Two equipment boxes, one on each side of a lifter's mast, need the same floor: 300 a year. It closes the bottom of a folded 3 mm wall that is 280 mm long and 188 mm deep outside, with 7 mm corner radii. Hoses and cables up to 12 mm thick drop through it. With their thickness they take up the room from 18 to 79 mm out from the mast side, and reach up to 102 mm from the middle of the length, toward the front in both boxes, which makes that the opposite end of the part in each. The opening's edge will get a rubber strip 2 mm thick. Rain may splash up from below.

Because the lines crowd toward opposite ends in the two boxes, I centre the opening on the length, and one part then fits both sides. The slot is 218 x 70 mm, with its middle 47 mm from the mast side. Inside the rubber strip it is clear from 14 to 80 mm out and 107 mm to each end, which passes all the lines. Its 15 mm corners let the strip follow the edge. The outline repeats the wall's 280 x 188 mm and its 7 mm corners, so that the weld runs round flush edges. It is a flat laser-cut blank of 3 mm DC01, the same sheet as the wall, and needs no bends. Splashed rain would rust it bare, so it is painted with the box after welding.

The slot alone does not keep that rain out of the box: the rubber strip covers only its edge, and leaves most of the opening open round the lines. Each box therefore also gets a plug of closed-cell neoprene foam, 220 x 72 mm and 20 mm thick, slit for the lines and pressed into the slot from above once they are in. It is 6 mm larger each way than the 214 x 66 mm inside the strip, so its own squeeze holds it. The plug is a separate piece, ordered with the floor, one for each; the model shows the floor alone. Neoprene also stands the oil that may drip from hydraulic hoses, which would swell EPDM.

The model, in build123d:

```python
"""Box floor."""

import math
from build123d import *

BOX_L = 280
BOX_D = 188
BOX_T = 3
BOX_SLOT = (218, 70, 47)  # cable way in the floor: length, width, off the wall; a foam plug closes it round the lines
PANEL_HOLE = 22.5  # IEC 60947-5-1 panel hole
STOP_BUTTON = (20, 60)  # forward of the middle, out from the mast
AERIAL = (-70, 140)


def path(corners, closed=True):
    """Lines through corners (x, y); a corner (x, y, r) is rounded."""
    points, runs = [Vector(c[0], c[1]) for c in corners], []
    for k, (corner, p) in enumerate(zip(corners, points)):
        if len(corner) == 2:
            runs.append((p, None, p))
            continue
        a, b = (points[k - 1] - p).normalized(), (points[(k + 1) % len(points)] - p).normalized()
        half = math.radians(a.get_angle(b)) / 2
        runs.append((p + a * corner[2] / math.tan(half), p + (a + b).normalized() * corner[2] * (1 / math.sin(half) - 1), p + b * corner[2] / math.tan(half)))
    edges = []
    for k, (start, middle, end) in enumerate(runs):
        if middle is not None:
            edges.append(Edge.make_three_point_arc(start, middle, end))
        following = runs[(k + 1) % len(runs)][0]
        if (closed or k + 1 < len(runs)) and (following - end).length > 1e-6:
            edges.append(Edge.make_line(end, following))
    return Wire(edges)


def outline(*corners, mode=Mode.ADD):
    """Sketches a polygon with rounded corners."""
    face = Face(path(corners))
    add(face if face.normal_at().Z > 0 else -face, mode=mode)


def holes(d, *spots):
    """Sketches round holes."""
    with Locations(*spots):
        Circle(d / 2, mode=Mode.SUBTRACT)


def window(spot, w, h, r):
    with Locations(spot):
        RectangleRounded(w, h, r, mode=Mode.SUBTRACT)


slot = True
button = False

with BuildPart() as part:
    with BuildSketch():
        outline(*[(u * BOX_L / 2, z, 2 * BOX_T + 1) for u, z in ((-1, 0), (1, 0), (1, BOX_D), (-1, BOX_D))])
        if slot:
            window((0, BOX_SLOT[2]), *BOX_SLOT[:2], 15)
        if button:
            holes(PANEL_HOLE, STOP_BUTTON, AERIAL)
    extrude(amount=BOX_T)

result = part.part
```
